A wheel unit slides up into a plastic pod and has to be pinned there, so that two mitre gears meet correctly. Four of these pins do it, one round each M5 fixing screw, and they must come out again from outside with a screwdriver.

Take the pod's flat outer face as zero. The pod's wall is 3.8 mm thick there, with a reamed 8 mm hole. Behind it, with 0.2 mm of play between them until the screw is tightened, the wheel unit's plastic leg has an 8 mm bore, 2.2 mm deep, with a metal M5 insert as its floor. The screw has a 9.5 mm button head.

Braking and driving load each pin across its axis with up to 200 N. The surfaces are wiped with a damp cloth. Yearly need: 160.

The pin must fit closely, and its screw must not squeeze plastic. Both point to a turned metal bush, in 303 stainless because it is wiped wet.

The shank is 7.97 mm in the 8 mm holes: it slides, with 0.03 mm of play to disturb the gears. It is 6 mm long, 3.8 through the wall plus 2.2 in the leg, so it lands on the insert just as its flange has drawn the wall through the 0.2 mm of play on to the leg. The screw's preload then runs from head to bush to insert, all metal.

In the leg's short bore the shank's 0.4 mm end chamfer leaves 1.8 mm to bear. There 200 N gives 200 / (8 x 1.8) = 14 MPa, which the plastic can bear.

The flange is 15 mm across and 2 mm thick, wider than the screw head. Its rim is bevelled by 1 mm underneath, where a screwdriver blade gets in to lift it. A 5.3 mm bore clears the screw.

The part in FreeCAD (millimetres):

```python
"""Leg bush. Pins a leg to the pod. Its flange bears on z = 0; to take the wheel unit out, it is lifted by the bevel under the flange's rim."""

import FreeCAD as App
import Part
from FreeCAD import Vector

BAR_CHAMFER = 0.4  # on turned ends
BUSH_FLANGE_D, BUSH_FLANGE_T = 15, 2  # a flanged bush round each leg screw
BUSH_D, BUSH_PLAY, BUSH_BORE, BUSH_L, BUSH_UNDERCUT = 8, 0.03, 5.3, 6, 1


def turned(*outline):
    """A solid of revolution about Z from its half section, as (radius, height) corners."""
    points = [Vector(r, 0, z) for r, z in outline]
    profile = Part.Face(Part.makePolygon(points + points[:1]))
    return profile.revolve(Vector(0, 0, 0), Vector(0, 0, 1), 360)


edge, bore, shank, rim = BAR_CHAMFER, BUSH_BORE / 2, (BUSH_D - BUSH_PLAY) / 2, BUSH_FLANGE_D / 2

result = turned((bore, -BUSH_L), (shank - edge, -BUSH_L), (shank, edge - BUSH_L), (shank, 0), (rim - BUSH_UNDERCUT, 0), (rim, BUSH_UNDERCUT), (rim, BUSH_FLANGE_T - edge),
                (rim - edge, BUSH_FLANGE_T), (bore + edge, BUSH_FLANGE_T), (bore, BUSH_FLANGE_T - edge))
Part.show(result)
```
